- Job: carry a small plastic caster roller in its fork, under a pool cleaning robot.
- Fork, of acetal, measured from its middle plane: legs from 7 to 10 mm on each side, with 2.92 mm holes in both. A rim round each hole, 6.1 mm inside, stands 2.5 mm out from the leg.
- Roller: hub 13.4 mm long, with a bore that narrows to 3.2 mm in the middle. It turns freely, at about 160 rpm.
- Load: if the full robot, 100 N, is set down on its two casters, each takes 50 N in the middle of the roller.
- Must not work loose or turn in the fork; never taken out in service.
- Sand and chlorinated water.
- Quantity: 100,000 a year, two per robot.

A 3 mm pin presses into the 2.92 mm holes and leaves the roller 0.2 mm of play. Loaded in the middle of the 14 mm gap, it sees 50 × 14 / 4 = 175 N mm, or 66 MPa, which stainless 316 carries easily. That grade also stands the chlorine.

The pin is 20 mm long under its head, so its end lies flush with the far leg. The head, 5 mm across and 1 mm high, stops it at the right depth and sits 1.5 mm below the rim, where nothing catches it. A knurl just under the head bites into the leg and keeps the pin from turning, so there is no clip or nut to fit. A plain shank would hold only by its press of 0.04 mm a side, which fades as the acetal creeps, and the pin could then turn. So a straight knurl of 20 teeth covers the first 2.5 mm under the head, 3.2 mm across its crests: it bites 0.14 mm into the leg all round, and ends 0.5 mm inside the leg, clear of the roller. The far end has a 0.4 mm chamfer to lead it through roller and second leg. Cold heading forms head and shank from wire, and the knurl is then rolled on.

The model, in CadQuery:

```python
"""Roller pin, with a straight knurl under its head that bites into the fork."""

import cadquery as cq

ROLLER_PIN_D = 3
ROLLER_PIN_L = 20
ROLLER_PIN_HEAD = (5, 1)
KNURL_D, KNURL_L, KNURL_DEPTH, KNURL_TEETH = 3.2, 2.5, 0.2, 20  # across the crests; it ends within the fork's 3 mm leg


def headed_pin(diameter, length, head_d, head_h):
    """Origin under the head."""
    head = cq.Workplane("XY").circle(head_d / 2).extrude(head_h).faces(">Z").edges().fillet(0.4)
    shank = cq.Workplane("XY").circle(diameter / 2).extrude(-length).faces("<Z").edges().chamfer(0.4)
    return head.union(shank)


def make_roller_pin():
    """Knurled under its head, where it is driven into the fork."""
    root, over = KNURL_D / 2 - KNURL_DEPTH, 0.05
    reach = KNURL_DEPTH + over
    knurl = cq.Workplane("XY").circle(KNURL_D / 2).extrude(-KNURL_L)
    # the grooves between the teeth, with flanks of 45 degrees
    groove = (
        cq.Workplane("XY")
        .polyline([(0, 0), (reach, -reach), (reach, reach)])
        .close()
        .extrude(-KNURL_L)
        .val()
    )
    grooves = (
        cq.Workplane("XY")
        .polarArray(root, 0, 360, KNURL_TEETH)
        .eachpoint(lambda loc: groove.moved(loc))
    )
    return headed_pin(ROLLER_PIN_D, ROLLER_PIN_L, *ROLLER_PIN_HEAD).union(knurl).cut(grooves)


result = make_roller_pin()
```
